A vehicle follows magnetic tape on the floor. Each of its sensors hangs over an opening in the steel floor plate and needs a holder that does not disturb the field.

Datum: the floor plate's top, and the sensor's back face.
- The sensor is 165 mm long, 30 deep and 25 high, and weighs 250 g. Its underside is level with the plate's top.
- In its back are two M4 threads, 110 mm apart, 18 mm above the underside.
- The opening is 200 × 80 mm with the sensor at its centre, so the plate begins 25 mm behind the sensor's back.
- The plate has two M5 threads, 36 mm apart, 40 mm behind the sensor's back.
- The sensor's height must adjust by 2 mm either way.
- Vibration from floor joints, dust, indoors.
- Three per vehicle, 600 a year.

Steel near the sensor would bend the tape's field, so the holder is aluminium: 3 mm 5052 sheet, laser-cut, bent once and tumbled. It needs no coating indoors.

It is an angle whose upright lies against the sensor's back. The upright is 140 mm wide, enough to take both M4 screws at 110 mm, and 32 mm high. Its two holes are upright slots, 4.5 mm wide and 8.5 mm long, which give the 2 mm of height either way.

The foot is 52 mm long. It first bridges the 25 mm between sensor and plate, then rests on 27 mm of steel, with its two 5.5 mm holes 40 mm back, over the threads.

A 250 g sensor loads the bridge with 2.5 N, so even hard shocks are small for a foot 140 mm wide and 3 mm thick.

The part in CadQuery (millimetres):

```python
"""Tape bracket."""

import cadquery as cq

BRACKET_T = 3
BRACKET_R = 3
TAPE_PITCH = 110
TAPE_SCREW_H = 18
TAPE_BRACKET_W = 140
TAPE_BRACKET_H = 32
TAPE_REACH = 20
FOOT_L, FOOT_SCREW, FOOT_PITCH = 32, 20, 36  # the first two count from TAPE_REACH behind the sensor's back
CLEAR = {3: 3.4, 4: 4.5, 5: 5.5, 6: 6.6, 8: 9, 10: 11, 12: 13.5}

FOOT_HOLES = [(-TAPE_REACH - FOOT_SCREW, y) for y in (-FOOT_PITCH / 2, FOOT_PITCH / 2)]
TAPE_HOLES = [(s * TAPE_PITCH / 2, TAPE_SCREW_H) for s in (-1, 1)]
width = TAPE_BRACKET_W
height = TAPE_BRACKET_H
d = CLEAR[4]
slot = 4
reach = TAPE_REACH
bend = BRACKET_R + BRACKET_T  # outer radius

bracket = (
    cq.Workplane("XZ")
    .moveTo(-FOOT_L - reach, 0)
    .lineTo(-bend, 0)
    .tangentArcPoint((0, bend), relative=False)
    .lineTo(0, height)
    .lineTo(-BRACKET_T, height)
    .lineTo(-BRACKET_T, bend)
    .tangentArcPoint((-bend, BRACKET_T), relative=False)
    .lineTo(-FOOT_L - reach, BRACKET_T)
    .close()
    .extrude(width / 2, both=True)
)

foot_holes = cq.Workplane("XY").pushPoints(FOOT_HOLES).circle(CLEAR[5] / 2).extrude(BRACKET_T)
tape_slots = cq.Workplane("YZ").pushPoints(TAPE_HOLES).slot2D(d + slot, d, 90).extrude(-BRACKET_T)

result = bracket.cut(foot_holes).cut(tape_slots)
```
